This is the fixed body of a small hollow robot joint. It holds the motor and the front shaft bearing. Heights run forward from its rear face.

- Stator: 30 mm across, front end at 13.7, bonded. Its windings reach 1.8 further, 27.2 across. An ear 2.4 wide, centred on the 30 circle at 75°, lies at 3.2 to 5.2 and sets the winding's angle.
- Bearing 15×21×4, rear end at 16.5, bonded; only its outer ring may be touched.
- End plate: a 30.04 spigot enters 1.5 at the rear. Three M1.6 studs at 15°, 135° and 255° on a 33.4 circle engage 3.
- Gear ring: 40 across, seated at 19.3 and centred by its 24 bore. Ten M1.6 screws on a 35.5 circle, at 0°, 180° and every 45° from 22.5°, engage 2.4.
- Arm link: eight radial M2 screws, every 45° from 22.5°, at height 14.4.
- Peak torque 3.3 N m; 2,000 a year; low mass.

Motor and bearing must share one axis, so both seats are bored from the rear in one chucking. I turn the body from 7075-T6 bar, which is light and holds the short M1.6 threads, and nickel plate it.

The stator seat is 30.06, leaving 0.06 for the bond. It ends at a 29 bore, whose step stops the stack and gives the windings air. The bearing seat is 21.02. Ahead of it a 0.8 wall with a 19 hole touches only the bearing's outer ring.

At the front a 23.98 boss, 2 high, centres the gear ring. A keyway 2.5 wide and 5.7 deep from the rear takes the stator's ear.

At 40 across, nearly 5 mm of wall stands round the stator. The radial M2 threads are 3.5 deep, and their drills stop 0.8 short of the bore. They pass 0.3 behind the holes of the front screws, which share their angles. Those holes must be drilled with flat bottoms, because an ordinary 118° drill point, nearly 0.4 long, would break through. At peak each radial screw carries only 3.3 / 0.02 / 8 = 21 N.

The part in build123d (millimetres):

```python
"""Mini housing. z = 0 lies 18 behind its rear face, from which the brief's heights run; +z is forward."""

import math
from collections import namedtuple
from functools import cache
from types import SimpleNamespace
from build123d import *

EDGE = 0.2  # break on every turned edge
PILOT_PLAY = 0.02  # H7/g6 pilots
BOND_GAP = 0.06  # on diameter, for retaining compound
BEARING_BOND = 0.02  # the front bearing is bonded in its seat and locates the shaft both ways; the rear one slides
SPIGOT = 1.5  # length of the flexspline's and the end plate's pilots
WALL = 0.8  # shoulders behind bearings and seals
RACE_GAP = 0.6  # on diameter, each side of the roller circle
SPRING_ROOM = 0.7  # fitted height of the wave spring
TURN_ROOM = 1  # air round the stator's end turns
FLOOR = 1.4  # of the rear covers under their screws
SHORT_POST = 4  # spacers between board and cover
CHIP_H = 1.0  # height of sensors and power chips
CODE_GAP = 0.4  # between sensor and code ring
KEY_D, KEY_H = 2.5, 2  # the ear on the stator's last laminations
PITCH = {1.6: 0.35, 2: 0.4, 2.5: 0.45, 3: 0.5, 4: 0.7}  # ISO 261 coarse
Screw = namedtuple("Screw", "standard d length")
Bearing = namedtuple("Bearing", "number bore od width")
Holes = namedtuple("Holes", "name mouths d depth tapped through flat sink reamed", defaults=(False, False, False, 0, False))


def spaced(count, first=0):
    return [first + k * 360 / count for k in range(count)]


PLAIN = dict(collar_h=0, seal_w=0, root_w=0.8, spring_t=0.15, under_board=SHORT_POST)


def module(*tables, **sizes):
    """One type's sizes, and the heights that follow from them."""
    m = SimpleNamespace(**{key: value for table in (PLAIN, *tables, sizes) for key, value in table.items()})
    m.rim_top = m.face + m.rim_t
    m.ring_z = m.rim_top + m.spacer_t
    m.boss_top = m.face + m.boss_h
    m.gear_z = m.boss_top + 0.6
    m.gear_top = m.gear_z + m.gear_w
    m.ring_bore, m.inner_d = m.race_d + RACE_GAP, m.race_d - RACE_GAP
    m.lip_top = m.ring_top + m.collar_h
    m.seal_z = m.boss_top - m.seal_w
    m.front_z = m.seal_z - WALL - m.front.width
    m.stack_top = m.front_z - TURN_ROOM - m.end_turn
    m.stack_z = m.stack_top - m.stack
    m.plate_in = m.housing_z - m.dish
    m.rear_z = m.plate_in - 0.2 - m.rear.width
    m.spring_z = m.rear_z - SPRING_ROOM
    m.cup_seat = m.web_z + SPIGOT
    m.clamp_z = m.cup_seat - m.cup_boss_t - m.clamp_t
    m.board_top = m.board_z + m.board_t
    m.code_z = m.board_top + CHIP_H + CODE_GAP
    m.plate_back = m.board_top + m.post_h
    m.floor_top = m.board_z - m.under_board
    m.foot = m.board_z - SHORT_POST - FLOOR
    return m


MINI = module(
    name="Mini", shared={},
    # outside
    body_d=40, housing_z=18, face=37.3, rim_t=1.4, spacer_t=0, ring_d=40, ring_top=50.2, inner_top_d=30.6, inner_top=54.7,
    out_d=31, out_z=54.7, top=57.5, bore=6, bore_edge=0.5, recess_d=20, recess=0.3,
    side_thread=2, side_angles=spaced(8, 22.5), side_z=32.4, side_depth=3.5,
    ring_pcd=35.5, ring_angles=spaced(8, 22.5), ring_screw=Screw("ISO7045", 1.6, 14), ring_sink=1.3, ring_pocket=3.4,
    out_pcd=27, out_angles=[a for a in spaced(12) if a % 90], out_thread=2, out_screw=Screw("ISO7045", 1.6, 3), out_sink=1.6, out_pocket=4.2,
    # output bearing
    race_d=28, race_z=46.2, roller=2.5, rollers=28, root_w=0.5, inner_z=43.8, lip_od=30.8, lip_w=1.6, plug_at=56.25, plug_d=3.5, plug_length=5.4, pin_d=1.5, pin_length=10, pin_out=3.5,
    # size 8 gear
    gear_size=8, cup_id=20, cup_wall=0.15, band_d=20.9, gear_w=3.5, cam=(14.8, 14.4), balls=17, boss_d=24, boss_h=2, cord=0.6,
    web_z=49.2, cup_boss_d=14.6, cup_boss_t=2, clamp_t=1, cup_pcd=11.4, cup_count=8, cup_screw=Screw("ISO4762", 1.6, 5), pilot_d=20,
    # motor; its sealed front bearing keeps the gear's grease out
    stator_d=30, stator_bore=18, stack=10.5, end_turn=1.8, rotor_bore=14, key_at=75, front=Bearing("6702", 15, 21, 4), rear=Bearing("6701", 12, 18, 4),
    tube_d=8, tube_seal=(11, 2), tube_bearing=Bearing("MR117", 7, 11, 3), dish=0, plate_rim=0,
    # rear end
    cover_wall=1, post_pcd=33.4, post_angles=spaced(3, 15), post_af=3, post_h=8, post_thread=5, cover_screw=Screw("ISO4762", 1.6, 4),
    board_d=37.4, board_z=7, board_t=1, board_bore=9.2, code_d=(15, 17.4, 23.4), code_thread=11, pole_pairs=25,
    motor_pin_pcd=26, phase_angles=(160, 172, 184), sensor_angles=(282, 292), motor_pin=0.8,
    pad_at=225, pad_pcd=23, pad=(7.5, 11.5), sockets=[("socket", 75)],
    rated=1.65, peak=3.3, rpm=59, payload=1.5)
SIZE_17 = dict(
    shared=dict.fromkeys(["end plate", "rear bearing inner", "rear bearing outer", "front bearing inner", "front bearing outer", "wave spring", "shaft seal",
                          "flexible bearing", "clamp ring", "rollers", "lip seal", "lower O-ring", "upper O-ring", "motor code ring", "driver board",
                          "power socket", "bus socket", "brake socket", "pin socket", "short spacer", "thermal pad", "cover screw", "loading plug", "lead sleeve", "flexspline screw"], "Size 17"),
    body_d=70, rim_t=2.5, race_d=54, roller=3, rollers=44, lip_od=57, lip_w=1.9, plug_d=4.5, plug_length=7.4, pin_d=2, pin_out=5,
    gear_size=17, cup_id=42, cup_wall=0.3, band_d=43.6, gear_w=6.2, cam=(29.8, 28.9), balls=23, boss_d=46, boss_h=2, cord=1,
    cup_boss_d=30, cup_boss_t=2.5, clamp_t=1.5, cup_pcd=24, cup_count=12, cup_screw=Screw("ISO4762", 3, 8),
    stator_d=54, stator_bore=33, end_turn=2.1, rotor_bore=27, key_at=45, front=Bearing("6706", 30, 37, 4), rear=Bearing("6705", 25, 32, 4), spring_t=0.25, dish=1.5, plate_rim=2.5,
    cover_wall=1.5, post_pcd=59.5, post_angles=spaced(4), post_af=4.5, post_thread=9, cover_screw=Screw("ISO7380", 2.5, 4),
    board_d=66, board_z=6.9, board_t=1.6, board_bore=19.2, under_board=3, code_d=(26.4, 28, 34), code_thread=23, pole_pairs=38,
    motor_pin_pcd=48.4, phase_angles=(203, 225, 247), sensor_angles=(300, 308), motor_pin=1.5,
    inner_socket=("brake socket", 335, 28.5), brake_pcd=41.5, brake_screws=spaced(3, 90), brake_screw=Screw("ISO4762", 2, 16),
    pad_at=225, pad_pcd=37, pad=(6, 28), sockets=[("power socket", 45), ("bus socket", 117), ("bus socket", 149)], rpm=25)
LARGE = module(
    SIZE_17, name="Large",
    # outside
    neck_d=65, neck_top=27.5, housing_z=19.5, face=39, spacer_t=5.5, ring_d=70, ring_top=55.5, inner_top_d=55.6, inner_top=61,
    out_d=56.6, out_z=64.5, top=69.3, bore=16, bore_edge=1.2, recess_d=43, recess=0.3,
    side_thread=3, side_angles=spaced(16, -6.5), side_z=33.6, side_depth=4.5,
    ring_pcd=64, ring_angles=spaced(16), ring_screw=Screw("ISO4762", 3, 20), ring_sink=3.2, ring_pocket=6,
    out_pcd=50, out_angles=[a for a in spaced(20) if a % 90], out_thread=2.5, out_screw=Screw("ISO7045", 2.5, 10), out_sink=2.1, out_pocket=6,
    # inside; the sealed front bearing keeps the gear's grease from the motor
    race_z=50.8, inner_z=48.2, plug_at=56.25, pin_length=6, web_z=56.8, pilot_d=36, stack=12, tube_d=18, tube_seal=(24, 3), tube_bearing=Bearing("6703", 17, 23, 4), post_h=6,
    rated=16, peak=45, payload=15)
FLANGED = module(
    SIZE_17, name="Flanged",
    # outside
    face=60, spacer_t=5, ring_d=71, ring_top=84.5, inner_top_d=53.4, inner_top=91.5, out_d=54, out_z=91.5, top=98.5, bore=9, bore_edge=0.3,
    flange_d=96, flange_pcd=87, flange_hole=3.4, dowel_d=4, dowel_angles=spaced(2, 112.5),
    ring_pcd=65, ring_angles=spaced(8), ring_screw=Screw("ISO4762", 2.5, 30), ring_sink=3.5, ring_pocket=5,
    out_pcd=44, out_angles=[a + side for a in spaced(4) for side in (-15, 15)], out_thread=3, out_screw=Screw("ISO4762", 3, 8), out_sink=3.3, out_pocket=6.2,
    pilot_d=31.5, pilot_h=3, disc_d=22.5, disc_top=98, disc_pcd=17, disc_angles=spaced(6, 15), disc_screw=Screw("ISO4762", 2, 8), disc_pocket=4.1,
    # inside and behind the flange
    housing_z=32.5, race_z=78, inner_z=74, plug_at=247.5, pin_length=12, web_z=84, boss_h=3, seal_w=4, stack=17, disc_z=92, spline_pin=(3, 6), spline_pin_angles=spaced(2, 22.5),
    tube_d=12, tube_seal=(18, 3), tube_bearing=Bearing("6700", 10, 15, 4), post_h=19,
    brake_d=46, brake_coil=9, brake_leaf=1.5, brake_flats=23.5,
    rated=31, peak=66, payload=30)
MINI_NOTCHES = spaced(2)
UP = (Align.CENTER, Align.CENTER, Align.MIN)


def polar(d, angle, z=0):
    return Vector(d / 2 * math.cos(math.radians(angle)), d / 2 * math.sin(math.radians(angle)), z)


def broken(section):
    """The section with a chamfer on each square outside corner."""
    section = [p for p, q in zip(section, section[1:] + section[:1]) if math.dist(p[:2], q[:2]) > 1e-6]
    points = [Vector(p[0] / 2, p[1]) for p in section]
    sense = sum(a.cross(b).Z for a, b in zip(points, points[1:] + points[:1]))
    out = []
    for k, p in enumerate(points):
        back, on = points[k - 1] - p, points[(k + 1) % len(points)] - p
        size = section[k][2] if len(section[k]) > 2 else min(EDGE, back.length / 2.5, on.length / 2.5)
        if size and p.X and abs(back.dot(on)) < 1e-6 and on.cross(back).Z * sense > 0:
            out += [p + back.normalized() * size, p + on.normalized() * size]
        elif abs(on.cross(back).Z) > 1e-9:
            out.append(p)
    return [(round(2 * p.X, 4), round(p.Y, 4)) for p in out]


def half_section(section):
    with BuildSketch(Plane.XZ) as sketch:
        Polygon(*[(d / 2, z) for d, z in section], align=None)
    return sketch.sketch


def from_front(pcd, angles, z):
    return [(polar(pcd, a, z), Vector(0, 0, -1)) for a in angles]


def from_rear(pcd, angles, z):
    return [(polar(pcd, a, z), Vector(0, 0, 1)) for a in angles]


def from_side(d, angles, z):
    return [(polar(d, a, z), -polar(2, a)) for a in angles]


def tapped(name, mouths, d, engaged, **more):
    """Blind threads that run 1.5 pitches past the screw's tip."""
    return Holes(name, mouths, d, round(engaged + 1.5 * PITCH[d] + 0.04, 1), tapped=True, **more)


def drilled_depth(holes):
    return holes.depth + (1.6 * PITCH[holes.d] if holes.tapped and not holes.through else 0)


def drill(patterns):
    """Cuts hole patterns into the part that is being built."""
    for h in patterns:
        with Locations(*[Location(Plane(at, z_dir=way)) for at, way in h.mouths]):
            Cylinder(h.d / 2, h.depth, align=UP, mode=Mode.SUBTRACT)
            if h.tapped and not h.through:
                Cylinder((h.d - PITCH[h.d]) / 2, drilled_depth(h), align=UP, mode=Mode.SUBTRACT)
            if h.sink:
                Cone(h.sink / 2, h.d / 2 - 0.1, (h.sink - h.d) / 2 + 0.1, align=UP, mode=Mode.SUBTRACT)


def housing_bore(m):
    """From the gear side back: seal seat if there is one, wall, front bearing seat, room for the end turns, stator seat"""
    od, bonded, seat = m.front.od, m.front.od + BEARING_BOND, m.stator_d + BOND_GAP
    seal = [(od, m.boss_top, 0.3), (od, m.seal_z)] if m.seal_w else []
    return [*seal, (od - 2, m.seal_z), (od - 2, m.seal_z - WALL), (bonded, m.seal_z - WALL), (bonded, m.front_z, 0.3),
            (m.stator_d - 1, m.front_z), (m.stator_d - 1, m.stack_top), (seat, m.stack_top), (seat, m.housing_z, 0.3)]


def housing_section(m):
    neck = [(m.neck_d, m.housing_z), (m.neck_d, m.neck_top), (m.body_d, m.neck_top)] if m is LARGE else [(m.body_d, m.housing_z)]
    boss = m.boss_d - PILOT_PLAY
    return broken([*neck, (m.body_d, m.face), (boss, m.face), (boss, m.boss_top, 0.3), *housing_bore(m)])


def ring_threads(m):
    angles = m.ring_angles + (MINI_NOTCHES if m is MINI else [])
    engaged = m.ring_screw.length - (m.ring_top - m.ring_sink - m.face)
    return tapped("ring screws", from_front(m.ring_pcd, angles, m.face), m.ring_screw.d, engaged, flat=m is MINI)


def housing_holes(m):
    holes = [ring_threads(m), tapped("spacers", from_rear(m.post_pcd, m.post_angles, m.housing_z), m.cover_screw.d, m.post_thread - (m.housing_z - m.plate_back))]
    if m is not FLANGED:
        holes.append(Holes("link screws", from_side(m.body_d, m.side_angles, m.side_z), m.side_thread, m.side_depth, tapped=True, sink=m.side_thread + 0.6))
    return holes


def keyway_depth(m):
    return m.stack_z + KEY_H + 0.5 - m.housing_z


def round_housing(m):
    with BuildPart() as part:
        revolve(half_section(housing_section(m)), Axis.Z)
        drill(housing_holes(m))
        with BuildSketch(Plane.XY.offset(m.housing_z)):  # the keyway turns the stator so that its pins meet their sockets
            with Locations(Location(polar(m.stator_d - KEY_D, m.key_at), m.key_at)):
                SlotCenterToCenter(KEY_D, KEY_D)
        extrude(amount=keyway_depth(m), mode=Mode.SUBTRACT)
    return part.part


@cache
def make_mini_housing():
    return round_housing(MINI)


result = make_mini_housing()
```
